Dusty air passes from a floating brush housing to a fixed dust box through this connector. Heights are from the floor, and all windows are centred on one line, in mm. The housing's rear wall is 2.1 thick, with a window 48×16.5, corners 4, centred at height 29.5. Inside the housing, a roller's blades sweep within 1.4 of this wall. The fixed wall stands 8.5 behind it and has a window 54×24, corners 4, centred at height 34. On the fixed wall's far side lies the frame of a gasket, which this part must also hold; wall and frame together are 2.3 thick at the window's lower edge and 2.8 at its upper edge. The housing swings about a hinge, so its window moves 8.2 up and 1.9 down. It must float under its own weight, so resist it as little as possible. Room between the walls runs from height 10 to 51. Suction reaches 5 kPa. It is fitted by hand, 500,000 a year.

The housing's window moves 8.2 mm across a gap of only 8.5 mm. A straight sleeve would have to stretch, and would hold the housing up. So the sleeve swells into one deep fold, 66 × 37 mm at its crest, and the movement only rolls that fold. The wall thins from 1 mm at the necks to about 0.5 mm at the crest, which keeps it limp. Whether it holds its shape at 5 kPa is to be tested.

Silicone stays soft, and can be stripped off the core that forms the fold. It is pressed in a mould of two halves, with that core between them.

Each end is buttoned into its window like a grommet, so no glue or clamp is needed. The necks are 0.3 mm larger than the windows and sit tight. Flanges 1 mm thick reach 1.5 mm past the front window and 1.8 mm past the rear one, where the flange also traps the gasket's frame. The rear neck is 2.4 mm long, and stretches by up to 0.4 mm where the wall is thickest. The front flange leaves the roller's blades only about 0.15 mm as drawn; whether they rub is to be tested.

The model, in build123d:

```python
"""Throat. x runs across, y up from the floor and z to the rear; the outer face of the housing's rear wall lies at z = 22.5."""

import math
from build123d import *

BOX_SEAM = 21
DRAFT = 0.6
WELL_REAR = -31
BAY_LEFT = (-35.2, -99.5)
BOX_FRONT = -34.7
BLOWER = (-68, -64.5)
OUTLET_Z = 31
THROAT_Z, THROAT_W, THROAT_H = 34, 54, 24  # window to the box's inlet
GASKET_GAP = 2.1
GASKET_FOOT = 0.6
HOOD_R = 22.5
SPOUT_Z = 29.5
SPOUT_W = 48
SPOUT_H = 16.5
HOOD_WALL = 2.1
CUT = Mode.SUBTRACT


def polygon(points, radius=0):
    with BuildSketch() as sketch:
        Polygon(*points, align=None)
        if radius:
            fillet(sketch.vertices(), radius)
    return sketch.sketch


def rect(x0, x1, y0, y1, radius=0):
    (x0, x1), (y0, y1) = sorted((x0, x1)), sorted((y0, y1))
    return polygon([(x0, y0), (x1, y0), (x1, y1), (x0, y1)], radius)


def window(centre, width, height, radius=0):
    return rect(centre[0] - width / 2, centre[0] + width / 2, centre[1] - height / 2, centre[1] + height / 2, radius)


def prism(sketch, root, tip, draft=DRAFT, plane=Plane.XY):
    """The sketch at the height root, drawn to the height tip, toward which it narrows by the draft."""
    solids = []
    for face in sketch.faces():
        solid = Solid.extrude(face.moved(Pos(0, 0, root)), (0, 0, tip - root))
        if draft:
            sides = [f for f in solid.faces() if abs(f.normal_at().Z) < 0.01]
            solid = solid.draft(sides, Plane((0, 0, root), z_dir=(0, 0, math.copysign(1, tip - root))), draft)
        solids.append(solid.moved(plane.location))
    return solids


def pad(sketch, root, tip, draft=DRAFT, plane=Plane.XY, mode=Mode.ADD):
    add(prism(sketch, root, tip, draft, plane), mode=mode)


GASKET_PLACES = [Location((x, face + GASKET_GAP - (z - BOX_SEAM) * math.tan(math.radians(DRAFT)), z), (90 + DRAFT, 0, 0)) for x, face, z in ((0, BOX_FRONT, THROAT_Z), (BLOWER[0], BAY_LEFT[1], OUTLET_Z))]
THROAT_FRONT, THROAT_REAR = HOOD_R - HOOD_WALL - 0.25, GASKET_FOOT - GASKET_PLACES[0].position.Y  # the inner face of the housing's wall and the gasket's frame, where the throat's flanges lie
FOLD_Z, FOLD_W, FOLD_H, FOLD_T = 31, 66, 37, 0.5


def throat_body(inner):
    """Neck in the housing's wall, one deep, thin fold that takes the housing's float, neck in the fixed wall; z runs to the rear."""
    neck, wall = 1 * inner, FOLD_T * inner
    front = window((0, SPOUT_Z), SPOUT_W + 0.3 - 2 * neck, SPOUT_H + 0.3 - 2 * neck, 4.15 - neck)
    fold = window((0, FOLD_Z), FOLD_W - 2 * wall, FOLD_H - 2 * wall, 12 - wall)
    rear = window((0, THROAT_Z), THROAT_W + 0.3 - 2 * neck, THROAT_H + 0.3 - 2 * neck, 4.15 - neck)
    middle, crest = (HOOD_R - WELL_REAR - 0.6) / 2, 0.8 - 0.8 * wall
    sections = [(front, THROAT_FRONT - 1), (front, HOOD_R + 0.2 * neck), (fold, middle - crest), (fold, middle + crest), (rear, -WELL_REAR - 0.1 - 0.2 * neck), (rear, THROAT_REAR + 1)]
    with BuildPart() as body:
        loft([sketch.moved(Pos(0, 0, z)) for sketch, z in sections], ruled=True)
    return body.part


with BuildPart() as throat:
    add(throat_body(False))
    pad(window((0, SPOUT_Z), SPOUT_W + 3, SPOUT_H + 3, 5.5), THROAT_FRONT, THROAT_FRONT - 1, 0)
    pad(window((0, THROAT_Z), THROAT_W + 3.6, THROAT_H + 3.6, 5.8), THROAT_REAR, THROAT_REAR + 1, 0)
    add(throat_body(True), mode=CUT)

result = throat.part
```
